Two toothed belts run in the open side of a welding robot's forearm. They need a lid that keeps out spatter and grinding dust and comes off quickly for tensioning.

Datum: the forearm's rim, and the centre of its front end.
- Rim: an outline with round ends, 110 mm wide, with end centres 260 mm apart.
- Six M4 threads, 10 mm deep: at 49 mm ahead of the datum, 309 mm behind it, and in pairs 49 mm either side of the middle at 50 and 210 mm behind.
- A rubber gasket, 0.8 mm thick when squeezed, lies on the rim.
- Pulleys and shaft ends stand up to 13.5 mm above the rim. The largest pulley is 80 mm across, at the datum.
- Every gram counts, since the arm carries it at full reach.
- 300 a year.

Light, stiff enough to press a gasket between widely spaced screws, and 300 a year: that points to a sand casting in A356, with the seat and screw holes milled.

The outline follows the rim, 370 x 110 mm. The cover is 18 mm high under a 3.5 mm roof, so the inside is 14.5 mm deep. With the gasket, the roof lies 15.3 mm above the rim and clears the highest pulley by 1.8 mm.

The walls are drafted 1° outside and 2° inside, and the outer edge is rounded to 12 mm. At the seat the wall is 4.5 mm wide, which gives the gasket an even band.

Six bosses inside the wall carry the screws. The heads sink 12 mm into 7.5 mm recesses, so 6 mm of metal stays under each and nothing stands out to catch a cable. Short M4 x 14 screws are then enough.

The model, in build123d:

```python
"""Beam cover. x = 0 is the centre of the front end, with x ahead; z = 0 is the seat on the squeezed gasket, 0.8 mm above the forearm's rim, with z away from it."""

import math
from functools import cache
from typing import NamedTuple
from build123d import *

PITCH = {3: 0.5, 4: 0.7, 5: 0.8, 6: 1, 8: 1.25, 10: 1.5, 12: 1.75, 14: 2}
CLEAR = {3: 3.4, 4: 4.5, 5: 5.5, 6: 6.6, 8: 9, 10: 11, 12: 13.5, 14: 15.5}
SINK = 2.24  # ISO 10642 head, in thread diameters
DRILL_POINT = 140
DRAFT = 1  # on cast walls
WAYS = {"+X": (1, 0, 0), "-X": (-1, 0, 0), "+Y": (0, 1, 0), "-Y": (0, -1, 0), "+Z": (0, 0, 1), "-Z": (0, 0, -1)}


def facing(way, x=0, y=0, z=0):
    """The plane through (x, y, z) that looks that way."""
    return Plane((x, y, z), (0, 1, 0) if "X" in way else (1, 0, 0), WAYS[way])


class Holes(NamedTuple):
    """A hole pattern. kind: plain, reamed, tapped (depth is the thread's), or sunk (for a countersunk screw of that size)."""
    plane: Plane
    points: list
    size: float
    depth: float
    kind: str = "plain"
    through: bool = True
    counterbore: tuple = (0, 0)

    def seats(self, lift=0):
        """Where the screws' heads bear."""
        return [self.plane.location * Pos(x, y, lift - self.counterbore[1]) for x, y in self.points]


def clear(plane, points, size, depth, counterbore=(0, 0)):
    return Holes(plane, points, CLEAR[size], depth, counterbore=counterbore)


BEAM_R = 55
BEAM_X = -260
COVER_H, COVER_EDGE, COVER_WALL = 18, 12, 3.5
COVER_POINTS = [(49, 0), (-50, 49), (-210, 49), (BEAM_X - 49, 0), (-210, -49), (-50, -49)]
COVER_HOLES = clear(facing("+Z", z=COVER_H), COVER_POINTS, 4, COVER_H, (7.5, 12))


def outline(points):
    """The corners of a turned outline; a third number chamfers its corner."""
    out = []
    for before, (r, z, *edge), after in zip(points[-1:] + points[:-1], points, points[1:] + points[:1]):
        for other in (before, after) if edge else ():
            step = edge[0] / math.hypot(other[0] - r, other[1] - z)
            out.append((r + (other[0] - r) * step, z + (other[1] - z) * step))
        out += [] if edge else [(r, z)]
    return out


def half_section(plane):
    return Plane(plane.origin, plane.x_dir, -plane.y_dir)


def turned(points, plane=Plane.XY, mode=Mode.ADD):
    """Revolves a (radius, height) outline about the plane's normal."""
    with BuildSketch(half_section(plane)) as section:
        Polygon(*outline(points))
    return revolve(section.sketch, Axis(plane.origin, plane.z_dir), mode=mode)


def drill(*patterns):
    """Cuts hole patterns; a blind thread's core hole runs three pitches deeper and ends in the drill's point."""
    for h in patterns:
        r, wide, sunk = h.size / 2, h.counterbore[0] / 2, h.counterbore[1]
        if h.kind == "sunk":
            top, r = SINK * h.size / 2, CLEAR[h.size] / 2
            wall = [(top + 1, 1), (r, r - top), (r, -h.depth)]
        elif wide:
            wall = [(wide, 0), (wide, -sunk), (r, -sunk), (r, -h.depth)]
        else:
            wall = [(r, 0), (r, -h.depth)]
        end = -h.depth
        if h.kind == "tapped" and not h.through:
            core, end = (h.size - PITCH[h.size]) / 2, -h.depth - 3 * PITCH[h.size]
            wall += [(core, -h.depth), (core, end)]
            end -= core / math.tan(math.radians(DRILL_POINT / 2))
        with BuildPart(mode=Mode.PRIVATE) as tool:
            turned([(0, wall[0][1]), *wall, (0, end)])
        add([h.plane.location * Pos(x, y) * tool.part for x, y in h.points], mode=Mode.SUBTRACT)


BEAM_MIDDLE = BEAM_X / 2


def beam_outline(plane, radius):
    with BuildSketch(plane) as shape:
        with Locations((BEAM_MIDDLE, 0)):
            SlotCenterToCenter(-BEAM_X, 2 * radius)
    return shape.sketch


@cache
def cover_skin():
    with BuildPart() as part:
        extrude(beam_outline(Plane.XY, BEAM_R), COVER_H, taper=DRAFT)
        fillet(part.faces().sort_by(Axis.Z)[-1].edges(), COVER_EDGE)
    return part.part


@cache
def cover_room():
    with BuildPart() as part:
        extrude(beam_outline(Plane.XY, BEAM_R - COVER_WALL - 1), COVER_H - COVER_WALL, taper=2)
        fillet(part.faces().sort_by(Axis.Z)[-1].edges(), COVER_EDGE - COVER_WALL - 1)
        for x, y in COVER_POINTS:
            turned([(0, 0), (6.5, 0), (7, COVER_H), (0, COVER_H)], facing("+Z", x, y), Mode.SUBTRACT)
    return part.part


with BuildPart() as part:
    add(cover_skin())
    add(cover_room(), mode=Mode.SUBTRACT)
    drill(COVER_HOLES)

result = part.part
```
